An angle sensor reads a small disc magnet, 6 mm across and 2.5 thick, magnetised across its diameter. The magnet has to turn with an aluminium wheel shell, on its axis.

In the shell there is a blind bore, 12 mm across and 2 mm deep. Taking its floor as zero, the magnet's outer face must stand at 3.5 mm. Beyond the bore the space is wider. A fixed plastic nose ends at 4.0 mm, so nothing may reach it.

We need the part that holds the magnet there. It must not disturb the field. It turns at 250 rpm and carries no load beyond the magnet's weight. The place is deep inside the shell, so the part is dropped in from above and bonded. Expect up to 100 °C, and 10,000 a year.

Steel would short the magnet's field, so the cup is brass, which also turns quickly from bar and parts off clean.

It is a plain disc, 11.95 mm across and 3.5 mm long, with a pocket 6.05 mm wide and 2.5 deep. The magnet bottoms in the pocket flush with the rim, and the cup bottoms in the shell, so two lengths alone set the face at 3.5 mm. A floor of 1 mm is left under the magnet.

Both fits have 0.025 mm all round for glue. That is enough to bond, and keeps the magnet within about 0.05 mm of the bore's axis.

The edges have 0.3 mm chamfers. The lower one starts the cup in a bore that can't be seen well, and the one at the pocket's mouth starts the magnet.

The part in CadQuery (millimetres):

```python
"""Magnet cup, drawn upside down from how it is dropped in: the bore's floor is at z = 42.5, and the pocket opens down at z = 39."""

import cadquery as cq

DOME_Z = 45.5
WALL = 3
CUP_R = 6
CUP_Z = 39
DISC_R = 3
DISC_T = 2.5
GLUE_GAP = 0.025
CUP_FLOOR_Z = DOME_Z - WALL


def make_magnet_cup():
    outer_r, pocket_r = CUP_R - GLUE_GAP, DISC_R + GLUE_GAP
    return (
        cq.Workplane("XZ")
        .polyline([
            (0, CUP_Z + DISC_T), (pocket_r, CUP_Z + DISC_T), (pocket_r, CUP_Z + 0.3), (pocket_r + 0.3, CUP_Z), (outer_r - 0.3, CUP_Z), (outer_r, CUP_Z + 0.3),
            (outer_r, CUP_FLOOR_Z - 0.3), (outer_r - 0.3, CUP_FLOOR_Z), (0, CUP_FLOOR_Z)])
        .close()
        .revolve(360, (0, 0, 0), (0, 1, 0))
    )


result = make_magnet_cup()
```
